Three parallel shafts drive the wrist of a painting robot. Each carries one small gear, and the same gear must suit all three.

- Shaft: 15 mm, free to be cut for the drive. The gear fills a 22 mm length between spacers or bearing inner rings, which are held against it.
- A bearing's standing outer ring begins at 23.8 mm diameter. At one end, a housing face may reach 1 mm into the 22 mm.
- Mating wheel: module 1.5, 50 teeth, 20° pressure angle, 54 mm away, with teeth from 4 to 18 mm along the length.
- Wheels on the same axis as the mate, 78 mm across, begin 4 mm beyond either end.
- Torque: 32 N m rated, 63 N m at the peak, reversing, with little play.
- It works in grease.
- 900 a year.

Twenty-two teeth of module 1.5 fit the 54 mm centre distance. The tooth force is 63 / 0.0165 = 3.8 kN at the peak. With a Lewis factor of 0.33 over the 14 mm mesh, the root sees about 550 MPa. That calls for case-hardened 16MnCr5, hobbed and then ground.

The teeth are 16 mm wide, 1 mm past the wheel at each end. A 3 mm hub on both sides makes up the 22 mm. It keeps the teeth at least 2 mm off the housing and 7 mm off the neighbouring wheels. The hubs are 22.5 mm across, so they press on a bearing's inner ring and miss the outer.

One 5 x 20 mm key would bear 142 MPa at the rated torque. Two opposite keyways, counted as one and a half, bring it to 95 MPa. The teeth are thinned by only 0.03 mm, for low play.

The model, in CadQuery:

```python
"""Wrist pinion."""

import math
import cadquery as cq

KEYWAY = {5: (5, 3, 2.3), 6: (6, 3.5, 2.8), 8: (7, 4, 3.3)}  # DIN 6885 width: height, in shaft, in hub
WRIST_GEARS = (1.5, 50, 22)  # module, wheel, pinion
WRIST_BACKLASH = 0.03
B3902 = (15, 28, 10)  # two rows, 3.4 kN static: it bears a wrist pinion's peak force, and is slim enough to go in past the wheels
SLOT = 22
PINION_BORE = B3902[0]
HUB = 22.5
FACE = (3, SLOT - 3)  # of the teeth, from and to
KEY = 5
CHAMFER = 0.3


def polar(r, angle):
    return r * math.cos(math.radians(angle)), r * math.sin(math.radians(angle))


def flank(module, teeth, count, backlash):
    """(radius, half angle) along an involute tooth, from root to tip."""
    pitch = module * teeth / 2
    base, root, tip = pitch * math.cos(math.radians(20)), pitch - 1.25 * module, pitch + module

    def involute(r):
        angle = math.acos(min(base / r, 1))
        return math.tan(angle) - angle

    half, low = (math.pi * module / 2 - backlash) / (2 * pitch) + involute(pitch), max(base, root)
    radii = [root] * (root < base) + [low + (tip - low) * k / (count - 1) for k in range(count)]
    return [(r, math.degrees(half - involute(r))) for r in radii]


def spur(module, teeth, backlash, z0, z1):
    side = flank(module, teeth, 3, backlash)
    sketch = cq.Workplane("XY", origin=(0, 0, z0))
    for k in range(teeth):
        rise, fall = ([polar(r, 360 * k / teeth + way * a) for r, a in side] for way in (-1, 1))
        sketch = sketch.lineTo(*rise[0]) if k else sketch.moveTo(*rise[0])
        sketch = (
            sketch.lineTo(*rise[1])
            .threePointArc(rise[2], rise[3])
            .lineTo(*fall[3])
            .threePointArc(fall[2], fall[1])
            .lineTo(*fall[0])
        )
    return sketch.close().extrude(z1 - z0)


module, teeth = WRIST_GEARS[0], WRIST_GEARS[2]
tip = module * (teeth + 2) / 2

# the bevel runs on past the tips, so that it alone trims the teeth
bevel = (
    cq.Workplane("XY", origin=(0, 0, FACE[0]))
    .circle(tip + 1)
    .extrude(FACE[1] - FACE[0])
    .edges("%CIRCLE")
    .chamfer(CHAMFER + 1)
)
toothed = spur(module, teeth, WRIST_BACKLASH, *FACE).intersect(bevel)

piece = (
    cq.Workplane("XY")
    .circle(HUB / 2)
    .extrude(SLOT)
    .edges("%CIRCLE")
    .chamfer(CHAMFER)
    .union(toothed)
    .faces(">Z")
    .workplane(origin=(0, 0, SLOT))
    .hole(PINION_BORE)
    .faces("<Z or >Z")
    .edges(cq.selectors.RadiusNthSelector(0))
    .chamfer(CHAMFER)
)

# two keyways, opposite each other
keyways = cq.Workplane("XY").box(PINION_BORE + 2 * KEYWAY[KEY][2], KEY, SLOT, centered=(True, True, False))

result = piece.cut(keyways)
```
